Design the pin that ends the swing of a welding robot's waist. It hangs from a lug on the turning part, 202 mm from the waist axis, and strikes a rubber-padded block on the fixed base. Taking the lug's lower face as datum, the lug has a 28 mm socket 60 mm deep above it, and an M8 set screw that enters from the side 30 mm up and stops 12 mm from the pin's axis. The pad lies 75 to 103 mm below the face, and the base's deck 120 mm below. With the waist straight ahead, the pin hangs over a hollow in the deck's front edge; it is open to the front, and its floor lies 226 mm below the face. The pin must bear the drive's peak torque of 2,200 N m without a permanent bend. In a crash at full speed it should bend before the lug breaks, and one fitter must be able to change it. Yearly need: 300, plus spares.

Peak torque puts 2,200 / 0.202 = 10.9 kN on the pad's middle, 89 mm below the lug. That is 970 N m at the socket's mouth, or 450 MPa in a 28 mm round. Mild steel would already bend at that. Quenched and tempered 42CrMo4 yields at roughly 750 MPa, so it holds the drive's torque and still gives way in a real crash.

The pin is turned from bar, 169 mm long: 60 mm fills the socket and 109 mm hangs below. It reaches 6 mm past the pad's lower edge and clears the deck by 11 mm. That is too little to draw it from a 60 mm socket, so it is changed with the waist straight ahead: with the set screw backed off, it drops 60 mm into the hollow, still 57 mm above its floor, and comes out to the front.

A groove 9 mm wide and 24 mm across takes the set screw's tip, so the pin cannot drop. It sits halfway up the socket, which leaves the full 28 mm section at the mouth, where bending is worst. Both ends are chamfered, and the part is zinc plated.

CAD program (CadQuery, mm):

```python
"""Stop pin."""

import cadquery as cq

STOP_PIN_D = 28
STOP_PIN_Z = (141, 250)
STOP_SOCKET = 60
STOP_GROOVE = (24, 9)
STOP_PIN_L = STOP_PIN_Z[1] - STOP_PIN_Z[0]
STOP_PIN = [(0, -STOP_PIN_L), (STOP_PIN_D / 2 - 2, -STOP_PIN_L), (STOP_PIN_D / 2, 2 - STOP_PIN_L), (STOP_PIN_D / 2, STOP_SOCKET - 1), (STOP_PIN_D / 2 - 1, STOP_SOCKET), (0, STOP_SOCKET)]
STOP_GROOVE_Z = ((STOP_SOCKET - STOP_GROOVE[1]) / 2, (STOP_SOCKET + STOP_GROOVE[1]) / 2)

pin = cq.Workplane("XZ").polyline(STOP_PIN).close().revolve(360, (0, 0), (0, 1))
groove = (
    cq.Workplane("XY", origin=(0, 0, STOP_GROOVE_Z[0]))
    .circle(STOP_PIN_D / 2 + 1)
    .circle(STOP_GROOVE[0] / 2)
    .extrude(STOP_GROOVE[1])
)

result = pin.cut(groove)
```
